- Draws air through a duct of speed controllers in a drone's sealed hull, and blows it on to a finned video unit.
- Mounts on the duct's end flange: a 36 mm round opening with four M3 threads on a 32 mm square round it. Datum: the opening's centre on the flange's face.
- Room: 17 mm from flange to video unit, screw heads included, and 76 mm between the side walls.
- Supply: straight from the battery bus, 22.2 V nominal and 25.2 V full, behind a 0.5 A fuse.
- Runs whenever the craft is on, in air that may reach 85 °C. No spray.
- Quantity: 100 a year.

A stock 40 mm fan fits the 32 mm screw square, so I buy it. A 24 V, 1 W type runs straight from the bus without a regulator and takes about 0.05 A, far below its fuse.

The frame is 40 mm square and 10 mm deep. With 3 mm screw heads it uses 13 of the 17 mm, and the rest lets the air spread before the fins. Its 37 mm bore is slightly wider than the flange's opening, so no step stands in the stream. Seven blades, set at 40°, reach 17.7 mm from the axis and leave about 0.8 mm to the bore. The 18 mm hub houses the motor, and crossed struts 1.2 mm thick hold it from the video unit's side. A stock fan of this size blows out over its struts, so with them against the flange it would push air back through the duct. The frame and screws fit either way, so whoever mounts it must check that the struts face the video unit.

Frame and blades are moulded in glass-filled PBT, which stays stiff in hot air. The bearings and the motor's electronics set the limit: common stock fans are rated only to 60 or 70 °C, at least 15 °C short of the air here. So I specify one with ball bearings and its maker's rating for 85 °C. The screw holes are 3.2 mm.

CAD program (CadQuery, mm):

```python
"""Fan, bought: 40 x 10, 24 V 1 W, with ball bearings, rated for air at 85 °C. It blows toward +z, over its struts."""

import cadquery as cq

UP = (True, True, False)


def four(x, y):
    return [(x, y), (-x, y), (-x, -y), (x, -y)]


CLEAR = {2.5: 2.7, 3: 3.2, 4: 4.3}  # ISO 273 fine clearance holes
FAN = 40
FAN_T = 10
FAN_PITCH = 32
FAN_SCREWS = four(FAN_PITCH / 2, FAN_PITCH / 2)

fan = (
    cq.Workplane("XY")
    .box(FAN, FAN, FAN_T, centered=UP)
    .edges("|Z")
    .fillet(3)
    .faces(">Z")
    .workplane(origin=(0, 0, FAN_T))
    .hole(FAN - 3)
    .pushPoints(FAN_SCREWS)
    .hole(CLEAR[3])
)
hub = cq.Workplane("XY", origin=(0, 0, 1)).circle(9).extrude(FAN_T - 1)
strut = cq.Workplane("XY", origin=(0, 0, FAN_T - 1.2)).box(FAN - 2, 2, 1.2, centered=UP)
struts = strut.union(strut.rotate((0, 0, 0), (0, 0, 1), 90))  # struts, away from the flange
fan = fan.union(struts).union(hub)

blade = (
    cq.Workplane("XY")
    .box(10, 7, 0.8)
    .rotate((0, 0, 0), (1, 0, 0), 40)
    .translate((12.5, 0, FAN_T / 2 - 0.5))
)
for i in range(7):
    fan = fan.union(blade.rotate((0, 0, 0), (0, 0, 1), i * 360 / 7))

result = fan
```
